A handle of folding pliers must stay where it is put, folded or open. This spring sits in the handle's channel and presses on the jaw's tang. Datum: the hinge axis, x toward the handle's rear.

- The channel's floor is 6.6 mm from the axis. Its flat part is 6.1 mm wide and starts at x = -2.
- The tang turns 172°, up to a stop. It has a 4.8 mm radius, with two flats 4.5 mm from the axis. One faces the floor when the handle is folded. The other would face it 4° past the open stop, so that the spring keeps the open handle on that stop.
- Force wanted on the tang: 90 to 140 N.
- Fastened by one Ø2 rivet through the floor at x = 24. Another opening in the floor starts at x = 30.
- Thousands of foldings; sweat and grit.
- Two per tool, 600,000 a year.

A stiff force with only 0.3 mm of lift calls for a short, thick leaf. I stamp it from hard 301 strip, 1.5 × 6 mm, cut along the grain; 6 mm just fits the flat of the floor.

The leaf lies on the floor from x = 28 to a kink at x = 18, then rises 1.75° to meet the tang's flat. It is bent 3° further than it sits. With the handle folded, over the 19.7 mm from kink to contact, that is 1.03 mm of preload. A rigid root would then give 128 N/mm × 1.03 = 130 N. With the handle open, the tilted flat touches with its rear corner, only 16.6 mm from the kink: 212 N/mm × 0.89 mm = 190 N. On the round between the flats it would be about 200 N. Floor and rivet yield, which lowers all three; I expect the 90 to 140 N asked for, to be tested.

At 140 N the kink sees 140 × 19.7 × 6 / (6 × 1.5²) = 1,230 MPa, which is why the strip must be spring hard. The rivet stands 6 mm behind the kink and holds 140 × 19.7 / 6 = 460 N. Its hole is Ø2.1.

The model, in FreeCAD:

```python
"""Tang spring. It lies on the floor at z = 0, and rises from its kink to the tang."""

import FreeCAD as App
import Part
from FreeCAD import Vector
from math import atan, degrees, radians, sqrt, tan

FRONT_Y = 8.1
PLAY = 0.1
SHEET = 1
FLOOR = 15.7
FLOOR_START = -2
TANG_R = 4.8
TANG_FLAT = 4.5
TANG_CORNER = sqrt(TANG_R**2 - TANG_FLAT**2)
FLOOR_RIVET_X = 24
FLOOR_RIVET_D = 2
STRIP_T = 1.5
STRIP_W = 6
STRIP_TIP = FLOOR_START + 0.2
STRIP_KINK = 18
STRIP_END = 28
STRIP_ANGLE = degrees(atan((FLOOR - SHEET - STRIP_T - FRONT_Y - TANG_FLAT) / (STRIP_KINK + TANG_CORNER)))

under = [(STRIP_END, 0), (STRIP_KINK, 0), (STRIP_TIP, (STRIP_KINK - STRIP_TIP) * tan(radians(STRIP_ANGLE)))]
outline = under + [(x, z + STRIP_T) for x, z in under[::-1]]

profile = Part.makePolygon([Vector(x, -STRIP_W / 2, z) for x, z in outline + outline[:1]])
strip = Part.Face(profile).extrude(Vector(0, STRIP_W, 0))

corners = [e for e in strip.Edges if abs(e.tangentAt(e.FirstParameter).z) > 0.99]
strip = strip.makeFillet(STRIP_T / 2, corners)

rivet_hole = Part.makeCylinder((FLOOR_RIVET_D + PLAY) / 2, STRIP_T + 2, Vector(FLOOR_RIVET_X, 0, -1))
result = strip.cut(rivet_hole)
Part.show(result)
```
